Design the part that a child presses to switch a toy robot on and off. It works a tactile switch on a circuit board. All heights count from the switch's seat on that board: the switch's body ends at 3.7 mm, and its plunger, 3.5 mm in diameter, at 9.5 mm. The plunger travels 0.25 mm under 1.6 N. A cover lies between 3.9 and 5.2 mm, with a round hole of 6.5 mm centred on the plunger. The building bricks beside it end at 11.6 mm and leave a cell 8 mm wide; the button should not stand out of it, yet a fingertip must find it. It must stay on when the robot is shaken or dropped. Yearly need: 60,000.

A soft cap that grips the plunger needs no clip and no guide, so I mould it in TPE. Its bore is 3.2 mm, stretched over the 3.5 mm plunger for a length of 5.1 mm, and that grip alone holds it.

The outside is moulded at 5.8 mm. The stretch over the plunger swells it to about 6.0 mm, which leaves about 0.25 mm all round in the cover's hole, so the cap does not drag. Its foot ends at 4.4 mm, 0.7 mm above the switch's body. With 0.25 mm of travel it never lands there, and the full press reaches the plunger.

The top lies at 10.7 mm, 0.9 mm below the bricks beside it: a finger reaches it, but a flat surface does not press it. That leaves 1.2 mm of TPE over the plunger. The top edge is rounded by 0.5 mm. The mould parts at the foot.

CAD program (build123d, mm):

```python
"""Button."""

import math
from build123d import *

DRAFT = 0.6
BUTTON = (5.8, 4.4, 10.7)  # diameter, lower and upper end above the switch's seat
BUTTON_GRIP = 0.3  # the soft cap is stretched by so much over the switch's plunger
SWITCH_PLUNGER = (3.5, 9.5)  # diameter, top


def circles(diameter, spots=((0, 0),)):
    with BuildSketch() as outline:
        with Locations(*spots):
            Circle(diameter / 2)
    return outline.sketch


def pull(outline, start, end, draft=0, mode=Mode.ADD):
    """Extrudes an outline from one height to another; with draft it narrows on the way."""
    way = math.copysign(1, end - start)
    for face in outline.faces():
        face = face if face.normal_at().Z * way > 0 else -face
        extrude(Pos(0, 0, start) * face, abs(end - start), taper=draft, mode=mode)


diameter, foot, top = BUTTON
with BuildPart() as piece:
    pull(circles(diameter), foot, top, DRAFT)
    fillet(piece.edges().group_by(Axis.Z)[-1], 0.5)
    pull(circles(SWITCH_PLUNGER[0] - BUTTON_GRIP), foot, SWITCH_PLUNGER[1], mode=Mode.SUBTRACT)

result = piece.part
```
